This is the large wheel of the first reduction in a steering servo. Take its underside as height zero.

It is driven by a 10-tooth pinion of module 0.2, 20 degrees, shift +0.2, 2.48 mm across, on centres of 6.7 mm. The ratio is 5.8. It must hold fast on a hardened steel stub, 2.12 mm across and 0.8 mm long, which ends above at a shoulder of pinion teeth.

Opposite the motor, 7.0 mm from the wheel's axis, stands a fixed-position upright shaft of 1.77 mm; the wheel has to pass it. Another wheel turns 1.5 mm above zero. The case carries the gear on a pad 2.6 mm across, 0.05 mm below zero, and lies at least 0.1 mm below it elsewhere.

At stall it carries 15 mN m; running free it turns at about 2,600 rpm, in grease. Make 200,000 a year.

The ratio sets 58 teeth, and the upright shaft sets the size. Without profile shift the wheel would be 12.0 mm across and pass that shaft by only 0.11 mm. A shift of -0.65 brings it to 11.74 mm, which leaves 0.24 mm and also suits the 6.7 mm centres.

The load is light: 15 mN m / 5.8 mm = 2.6 N, or about 54 MPa at the tooth root with a form factor of 0.3. So the wheel can be as thin as the stub is long, 0.8 mm, and still be flat enough to blank from strip. Stainless 430 blanks well and does not rust if the grease wears off.

The disc is blanked plain, reamed to 2.10 mm, and its teeth are hobbed on that bore, so they run true to it. The bore is 0.02 mm tight on the stub, with a 0.1 mm countersink on its upper edge. There is no hub, so the blanks lie flat on each other and are hobbed in a stack on one arbor.

CAD program (CadQuery, mm):

```python
"""First wheel."""

import cadquery as cq
from math import acos, cos, pi, radians, sin, tan


class Gear:
    """Involute teeth, and the heights of their two faces in the servo. Only their difference counts here: the wheel's underside is z = 0."""

    thinning = 0.06  # of a module, for backlash
    pressure_angle = 20

    def __init__(self, module, teeth, shift, low, high):
        self.module = module
        self.teeth = teeth
        self.shift = shift
        self.low = low
        self.high = high

    @property
    def tip_d(self):
        return self.module * (self.teeth + 2 + 2 * self.shift)

    @property
    def root_d(self):
        return self.module * (self.teeth - 2.5 + 2 * self.shift)

    @property
    def width(self):
        return self.high - self.low

    @property
    def backlash(self):
        return self.thinning * self.module


FIRST_WHEEL = Gear(0.2, 58, -0.65, 19.4, 20.2)
SMALL_SEAT = 2.1
EDGE = 0.1


def toothed(gear):
    """The outline of a gear, with a tooth on +x. Flanks run radially under the base circle."""
    alpha = radians(gear.pressure_angle)
    pitch_r = gear.module * gear.teeth / 2
    base_r, root_r, tip_r = pitch_r * cos(alpha), gear.root_d / 2, gear.tip_d / 2
    thickness = gear.module * (pi / 2 + 2 * gear.shift * tan(alpha)) - gear.backlash
    start_r = max(base_r, root_r)
    middle_r = (start_r + tip_r) / 2

    def flank(r, side, turn):
        roll = acos(min(base_r / r, 1))
        angle = turn + side * (thickness / (2 * pitch_r) + tan(alpha) - alpha - tan(roll) + roll)
        return r * cos(angle), r * sin(angle)

    step = 2 * pi / gear.teeth
    outline = cq.Workplane("XY").moveTo(*flank(root_r, -1, 0))
    for turn in (k * step for k in range(gear.teeth)):
        if start_r > root_r:
            outline = outline.lineTo(*flank(start_r, -1, turn))
        outline = (
            outline
            .threePointArc(flank(middle_r, -1, turn), flank(tip_r, -1, turn))
            .threePointArc((tip_r * cos(turn), tip_r * sin(turn)), flank(tip_r, 1, turn))
            .threePointArc(flank(middle_r, 1, turn), flank(start_r, 1, turn))
        )
        if start_r > root_r:
            outline = outline.lineTo(*flank(root_r, 1, turn))
        gap = turn + step / 2
        outline = outline.threePointArc(
            (root_r * cos(gap), root_r * sin(gap)), flank(root_r, -1, turn + step)
        )
    return outline.close()


gear = FIRST_WHEEL
bore = SMALL_SEAT

result = (
    toothed(gear)
    .extrude(gear.width)
    .faces(">Z")
    .workplane(origin=(0, 0, 0))
    .cskHole(bore, bore + 2 * EDGE, 90)
)
```
